- Holds and shields a 10 g camera on a drone's nose, floating on four soft dampers.
- Datum: craft centre line; y from rotor centre, nose −y; z = 0 at the dampers' tops, mm.
- Camera: up to 20 square with corners R2, or 19 with R1 and shims, reaching 8 behind its screws; M2 side screws at y −66.5, z 0 for tilting 0 to 40 degrees, with some adjustment up and back. Its cable leaves rearward.
- Dampers: at (±14.8, −56) and (±14.8, −72.3), 6 across. In each stands a metal post: a hexagon, 4.5 across flats, from z 0.5 to 1.3, then a 3 mm sleeve to z 2. An M2 screw with a 4 mm head enters from above.
- A damper collar, 4.5 across, fills z 0 to 0.5.
- The deck lies at z −4.5, with a gap 21.6 wide in which the camera hangs. Two of its screws, at (±14, −66.6) with heads 3.5 across, go in from above past the fitted hood. The hood moves down 1 and up 0.4. Top limit z 16.
- Light and crash-proof; 5,000 a year.

A light, tough shell with many small features suits moulded PA6. The walls are 1.1 mm, and the cambered crown with round shoulders stiffens them.

Four lugs, 3 mm thick, reach out to the dampers. Each has a hexagon pocket below, which keeps the post from turning, and a screw seat 1 mm deep above. The 0.7 mm floor between them isn't crushed, because the screw head lands on the metal sleeve.

Slots 2.2 mm wide slant up and back from the pivot, so the camera can be set before its screws are tightened. They are the only features across the draw and need one side core each. An ear surrounds each slot where it dips below the hood's edge.

Two upright ribs in each cheek leave about 20.2 mm between them, so the screws clamp the camera on narrow lines. An arch at the back, about 14 mm wide, lets the cable out.

The part in CadQuery (millimetres):

```python
"""Camera hood. z = 40 here is the brief's z = 0; x and y are the same."""

import math
import cadquery as cq

DRAFT = 0.75
LEAN = math.tan(math.radians(DRAFT))
M2_CLEAR = 2.2
DAMPER_X, DAMPER_YS = 14.8, (-56, -72.3)
HOOD_Z, LUG_T, HOOD_WALL = 40, 3, 1.1
HOOD_X = 11.5
ROOF_R, SHOULDER_R = 26, (2, 8.4)  # the crown's camber; the shoulders at the back and at the front end of the spine
RIB_X, RIB_YS = 10.1, (-61.8, -68.4)  # the side screws clamp a micro camera of 20 against the ribs, one of 19 through its own shims
SLOT_TOP, PIVOT, EAR_R = (-64.3, 41.4), (-66.5, 40), 2.4  # the slot's lower end lies behind the front lug
HOOD_SPINE = [(10.6, -50.7, 45), (HOOD_X, -50.9, 52), (HOOD_X, -51.8, 52), (HOOD_X, -55.5, 52), (HOOD_X, -62, 53.6), (HOOD_X, -80, 58.5)]  # Bezier poles from the back: half width, y, crown
HOOD_ARCH = [(7.2, HOOD_Z - 1), (6.8, 42.4, 1)]  # lets the camera's cable out at the back
HOOD_FRONT = [(-76.1, HOOD_Z, 0), (-76, 43.4, 2), (-70.8, 49.4, 8), (-69.9, 54.2, 1), (-65, 58, 0)]
LUG_X, LUG_R, LUG_BLEND = 18.3, 2.4, 0.8
FRONT_LUG = [(10.6, -68.5), (LUG_X, -68.7), (LUG_X, -75.7), (10.6, -76.2)]
REAR_LUG = [(10.3, -51.1), (13.6, -51), (LUG_X, -53.3), (LUG_X, -59.9), (10.6, -61)]
PANEL = [(5.2, -53.6, 1), (6.7, -63.2, 2)]  # the raised panel on the crown
PANEL_H, LUG_SEAT = 0.45, (4.6, 1)
COLLAR_H = 0.5
POST_D = 3
POST_AF = 4.5
POST_HEX = 0.8
POST_PLAY = 0.1
TRAP_DEPTH = COLLAR_H + POST_HEX


def both(*places):
    """Places on the left side, each followed by its twin on the right."""
    return [(side * x, y) for x, y in places for side in (1, -1)]


def whole(half):
    """The corners of an outline that is symmetric about x = 0."""
    return [*half, *((-p[0], *p[1:]) for p in reversed(half))]


def outline(corners, plane="XY", origin=(0, 0, 0)):
    """A closed wire through corners (u, v) or (u, v, radius), ready to extrude."""
    wire = cq.Wire.makePolygon([cq.Vector(c[0], c[1], 0) for c in corners], close=True)
    for u, v, radius in (c for c in corners if len(c) > 2 and c[2]):
        corner = min(wire.Vertices(), key=lambda p: math.hypot(p.X - u, p.Y - v))
        wire = wire.fillet2D(radius, [corner])
    work = cq.Workplane(plane, origin=origin)
    return work.add(wire.moved(work.plane.location)).toPending()


DAMPERS = both(*((DAMPER_X, y) for y in DAMPER_YS))


def arch(y, half, crown, roof, shoulder):
    """The hood's section at y: two drafted cheeks, round shoulders and a cambered crown. Its plane leans forward, for draft at the back."""
    foot = HOOD_Z - 4
    eave = crown - roof + math.sqrt(roof**2 - half**2)
    x = half - LEAN * (eave - foot)
    wire = (
        cq.Workplane()
        .moveTo(x, eave)
        .threePointArc((0, crown), (-x, eave))
        .lineTo(-half, foot)
        .lineTo(half, foot)
        .close()
        .val()
    )
    wire = wire.fillet2D(shoulder, [v for v in wire.Vertices() if v.Y > foot + 1])
    plane = cq.Plane((0, y + crown * 2 * LEAN, 0), (1, 0, 0), (0, -1, -2 * LEAN))
    return wire.moved(plane.location)


def arches(inset, count=16):
    """A loft through sections along the hood, closer together at its round back, that far inside its skin."""
    spine, sections = cq.Edge.makeBezier([cq.Vector(*p) for p in HOOD_SPINE]), []
    for share in ((k / (count - 1)) ** 1.5 for k in range(count)):
        at, way = spine.positionAt(share), spine.tangentAt(share)
        inward = cq.Vector(0, -way.z, way.y).normalized() * inset
        shoulder = SHOULDER_R[0] + (SHOULDER_R[1] - SHOULDER_R[0]) * (at.y - HOOD_SPINE[0][1]) / (HOOD_SPINE[-1][1] - HOOD_SPINE[0][1])
        sections.append(arch(at.y + inward.y, at.x - abs(inset), at.z + inward.z, ROOF_R - inset, shoulder - inset))
    return cq.Workplane(obj=cq.Solid.makeLoft(sections))


def pivot_slot(width):
    """The slot for the camera's side screws, or the ear round it, seen from the side."""
    dy, dz = SLOT_TOP[0] - PIVOT[0], SLOT_TOP[1] - PIVOT[1]
    return (
        cq.Workplane("YZ")
        .pushPoints([(PIVOT[0] + dy / 2, PIVOT[1] + dz / 2)])
        .slot2D(math.hypot(dy, dz) + width, width, math.degrees(math.atan2(dz, dy)))
    )


def hood_side():
    """All that lies behind the hood's front edge and above its lower one."""
    side = outline([*HOOD_FRONT, (-40, HOOD_FRONT[-1][1]), (-40, HOOD_Z)], "YZ").extrude(25, both=True)
    return side.union(pivot_slot(2 * EAR_R).extrude(25, both=True))


def lug(plan):
    body = outline(plan, origin=(0, 0, HOOD_Z)).extrude(LUG_T, taper=2)
    body = body.edges("not #Z").edges(">X").fillet(LUG_R)
    body = body.faces(">Z").edges("not <X").fillet(0.4)
    top, root, back, front = HOOD_Z + LUG_T, HOOD_X - 0.15, min(plan[0][1] - 0.7, -52.6), plan[-1][1] + 0.8
    blend = [(root - 0.4, top - 1), (root + 1, top - 1), (root + 1, top), (root, top, LUG_BLEND), (root, top + 1), (root - 0.4, top + 1)]
    return body.union(outline(blend, "XZ", (0, back, 0)).extrude(back - front))


def hood_blank():
    """The hood as a solid, with its raised panel and its four lugs."""
    panel = arches(-PANEL_H).intersect(outline(whole(PANEL), origin=(0, 0, 50)).extrude(8, taper=3))
    blank = arches(0).union(panel).intersect(hood_side())
    for plan in (FRONT_LUG, REAR_LUG):
        left = lug(plan)
        blank = blank.union(left).union(left.mirror("YZ"))
    return blank


def hood_room():
    room = arches(HOOD_WALL)
    for x, y in both(*((RIB_X + 0.8, y) for y in RIB_YS)):
        room = room.cut(cq.Workplane(obj=cq.Solid.makeCone(0.75, 0.9, 15, cq.Vector(x, y, HOOD_Z - 4))))
    return room.union(outline(whole(HOOD_ARCH), "XZ", (0, -49, 0)).extrude(5))


def hood_screw_holes():
    """Above each lug's floor the seat for a screw head, and through it the hole for a post's sleeve."""
    seat, depth = LUG_SEAT
    sleeves = (
        cq.Workplane(origin=(0, 0, HOOD_Z + TRAP_DEPTH))
        .pushPoints(DAMPERS)
        .circle((POST_D + POST_PLAY) / 2)
        .extrude(LUG_T - TRAP_DEPTH)
    )
    seats = (
        cq.Workplane(origin=(0, 0, HOOD_Z + LUG_T - depth))
        .pushPoints(DAMPERS)
        .circle(seat / 2)
        .extrude(2 * depth)
    )
    return sleeves.union(seats)


def hood_nut_trap():
    """A hexagonal trap on the z axis, wider towards its mouth."""
    height = TRAP_DEPTH + 1
    mouth = POST_AF + POST_PLAY + 2 * height * math.tan(math.radians(2))
    return (
        cq.Workplane(origin=(0, 0, HOOD_Z - 1))
        .polygon(6, mouth / math.cos(math.pi / 6))
        .extrude(height, taper=2)
        .rotate((0, 0, 0), (0, 0, 1), 90)
    )


hood = hood_blank().cut(hood_room()).cut(hood_screw_holes())
trap = hood_nut_trap()
for x, y in DAMPERS:
    hood = hood.cut(trap.translate((x, y, 0)))
hood = hood.cut(pivot_slot(M2_CLEAR).extrude(HOOD_X + 1, both=True))

result = hood
```
